Design the piece that joins one steel lace to four finger cords on the back of a hand-opening glove. Measure from its own centre, x toward the fingers. Both ends of the 0.8 mm lace come from a dial behind, through ports 20.8 mm apart, and the lace must run freely through so that its strands even out. The 1.4 mm braided cords lead to guides about 75 mm ahead, at y = 30, 11, -7 and -26. A fitter must be able to change each cord's length with simple tools, and the spare ends must stay tidy. The lace pulls with up to 200 N, each cord with 50 N. The piece slides freely on cloth, 45 mm forward and 20 mm back. The dial's front is 34 mm behind the datum, so nothing may reach more than 14 mm back. Sweat and washing; 400 a year.

The lace has to turn inside the body, so I give it a half circle of 7 mm radius in a 1.4 mm channel with flared mouths. A simple mould can't release that channel, and 400 pieces don't pay for a complex one. Nylon powder printing in PA12 makes it directly.

Each cord enters through a 1.7 mm tunnel and stops on a 3.2 mm knot in a well that is open below. The knot bears on 5.8 mm²: 50 N gives 9 MPa. The spare end turns up through a window and lies in a slot 0.9 mm wide, whose teeth only keep it tidy. The window has a seat with a barb at each end for a rubber plug, which holds the knots down and can be pushed out from below.

A wall of 0.8 mm parts the lace from the knots: the front of its channel reaches x = -1.4, and the well's back wall stands at x = -0.6. A turn 1.6 mm further forward would make the body shorter, but its channel would break 0.8 mm into the well, over a width of 7 mm. A slack lace could then rub on the knots, and a new one would come out in the well when it is threaded. The channel is open only at its two mouths, so the printing powder has to be worked out of it with a wire.

The body is about 21 mm long, 28 mm wide and 7 mm high, with a small stud near the front that stands 1 mm higher. Its back reaches 10.9 mm from the centre, inside the 14 mm. The top edges are rounded, and a shallow dish behind the window takes a thumb.

CAD program (CadQuery, mm):

```python
"""Junction. The lace makes a whole half turn under the plug's seat, so that both strands leave along their pull.
Each cord comes in low through a tunnel and stops on a knot in the well, which bears 9 MPa at 50 N.
Its spare end turns up and doubles back between teeth; the plug keeps the knots down."""

import cadquery as cq

LACE_WAY = 1.4
JUNCTION_H = 7
JUNCTION = [(-11.9, 0, 12), (-8.1, 9, 11), (4.5, 14.8, 3), (8.7, 7.5, 12), (10.2, 0, 14)]  # half of its outline
WINDOW_L, WINDOW_W, WINDOW_R, LEAD_IN = 5.2, 16, 1.5, 0.3
PLUG_Z = 4
PLUG_H = 2
PLUG_BARB = 0.5
WELL_L, WELL_W, WELL_LIP = 4, 18, 0.8  # the knots' well under the plug, and how far it reaches in under the window's front wall
LACE_BIGHT_R, LACE_MOUTH_X, JUNCTION_LACE_Z = 7, -9.1, 1.5  # a wall of 0.8 parts the lace's channel from the well
CORD_D, CORD_WAY, CORD_GRIP, CORD_LOW, CORD_HIGH = 1.4, 1.7, 0.9, 1.9, 6.1
CORD_PROUD, NOSE_R = 0.3, 1
GULLETS = (3.2, 4.8)  # between the teeth of a cord's slot
CLEATS = {"Index": (6.2, 32), "Middle": (2.4, 15), "Ring": (-2.4, -15), "Little": (-6.2, -32)}  # y at the window, heading
FINGERS = ["Index", "Middle", "Ring", "Little"]


def pattern(corners):
    """A flat outline from corners (x, y, radius)."""
    face = cq.Face.makeFromWires(cq.Wire.makePolygon([cq.Vector(x, y, 0) for x, y, _ in corners], close=True))
    for x, y, r in corners:
        corner = min(face.Vertices(), key=lambda v: (v.Center() - cq.Vector(x, y, 0)).Length)
        face = face.fillet2D(r, [corner])
    return face


def rounded(length, width, radius):
    """A rectangle with round corners."""
    return cq.Sketch().rect(length, width).vertices().fillet(radius)


def cleat_place(name):
    """X along a cord's way through the junction, from the window's front wall."""
    y, angle = CLEATS[name]
    return cq.Location((WINDOW_L / 2, y, 0), (0, 0, 1), angle)


WELL_X = WINDOW_L / 2 + WELL_LIP  # the wall that the stopper knots bear on
RISE_X = CORD_D / 2 - CORD_PROUD  # a spare end stands proud in the window, where the plug presses it


def cord_way():
    """The room for one cord: a tunnel half as wide as its knot, and a groove that leads the spare end up round a nose."""
    wall, floor = RISE_X + CORD_D / 2, CORD_HIGH - CORD_WAY / 2
    groove = (
        cq.Workplane("XZ")
        .moveTo(wall, PLUG_Z - 1)
        .lineTo(wall, floor - NOSE_R)
        .tangentArcPoint((NOSE_R, NOSE_R))
        .lineTo(wall + 2 * NOSE_R, floor)
        .lineTo(wall + NOSE_R, floor + LEAD_IN)
        .lineTo(wall, JUNCTION_H + 1)
        .lineTo(-1, JUNCTION_H + 1)
        .lineTo(-1, PLUG_Z - 1)
        .close()
        .extrude(CORD_WAY / 2, both=True)
    )
    tunnel = cq.Workplane("YZ", origin=(-1, 0, CORD_LOW)).circle(CORD_WAY / 2).extrude(WINDOW_W)
    return groove.union(tunnel)


def cord_teeth():
    """The slot that grips a spare end, with the gullets between its teeth."""
    floor, grip = CORD_HIGH - CORD_WAY / 2, CORD_GRIP / 2
    slot = (
        cq.Workplane("YZ")
        .polyline([(-grip, floor), (grip, floor), (grip, JUNCTION_H - LEAD_IN), (grip + 1, JUNCTION_H - LEAD_IN + 1),
                   (-grip - 1, JUNCTION_H - LEAD_IN + 1), (-grip, JUNCTION_H - LEAD_IN)])
        .close()
        .extrude(WINDOW_W)
    )
    gullets = (
        cq.Workplane("XY", origin=(0, 0, floor + 0.2))
        .pushPoints([(x, 0) for x in GULLETS])
        .rect(0.8, CORD_WAY + 0.6)
        .extrude(JUNCTION_H)
    )
    return slot.union(gullets)


outline = pattern([*JUNCTION, *[(x, -y, r) for x, y, r in JUNCTION[-2:0:-1]]])
junction = cq.Workplane(obj=cq.Solid.extrudeLinear(outline, cq.Vector(0, 0, JUNCTION_H))).edges(">Z").fillet(1.6)

# thumb dish behind the window
dish_r = WINDOW_W / 2 - 1
junction = junction.cut(
    cq.Workplane("XY", origin=(-WINDOW_L / 2, 0, JUNCTION_H - 1.2))
    .transformed(rotate=(0, 15, 0))
    .moveTo(0, dish_r)
    .threePointArc((-dish_r, 0), (0, -dish_r))
    .close()
    .extrude(3)
)

# the well, open below
junction = junction.cut(
    cq.Workplane("XY", origin=(WELL_X - WELL_L / 2, 0, 0)).placeSketch(rounded(WELL_L, WELL_W, 0.6)).extrude(PLUG_Z)
)

seat, barbs = PLUG_Z + PLUG_H + 0.1, WINDOW_W - 2 * PLUG_BARB
for low, high, width in ((PLUG_Z, seat, WINDOW_W), (seat, JUNCTION_H, barbs)):
    junction = junction.cut(
        cq.Workplane("XY", origin=(0, 0, low)).placeSketch(rounded(WINDOW_L, width, WINDOW_R)).extrude(high - low)
    )

# the plug's lead-in
junction = junction.cut(
    cq.Workplane("XY")
    .placeSketch(
        rounded(WINDOW_L, barbs, WINDOW_R).moved(cq.Location((0, 0, seat + LEAD_IN))),
        rounded(WINDOW_L + 2 * LEAD_IN, WINDOW_W + LEAD_IN, WINDOW_R).moved(cq.Location((0, 0, JUNCTION_H))),
    )
    .loft()
)

junction = junction.cut(
    cq.Workplane("XZ", origin=(LACE_MOUTH_X, 0, JUNCTION_LACE_Z))
    .moveTo(LACE_BIGHT_R, 0)
    .circle(LACE_WAY / 2)
    .revolve(360, (0, 0, 0), (0, 1, 0))
)
for side in (1, -1):  # bell mouths
    junction = junction.cut(
        cq.Solid.makeCone(
            LACE_WAY / 2 - LEAD_IN,
            LACE_WAY / 2 + 2 * LEAD_IN,
            3,
            cq.Vector(LACE_MOUTH_X + 1.5, side * LACE_BIGHT_R, JUNCTION_LACE_Z),
            cq.Vector(-1, 0, 0),
        )
    )

way, teeth = cord_way().val(), cord_teeth().val()
for name in FINGERS:
    junction = junction.cut(cq.Workplane(obj=way.moved(cleat_place(name))))
    junction = junction.cut(cq.Workplane(obj=teeth.moved(cleat_place(name))))

junction = junction.union(
    cq.Workplane(
        obj=cq.Solid.makeCone(1.1, 0.9, 2, cq.Vector(JUNCTION[-1][0] - 2.6, 0, JUNCTION_H - 1), cq.Vector(0, 0, 1))
    )
)

result = junction
```
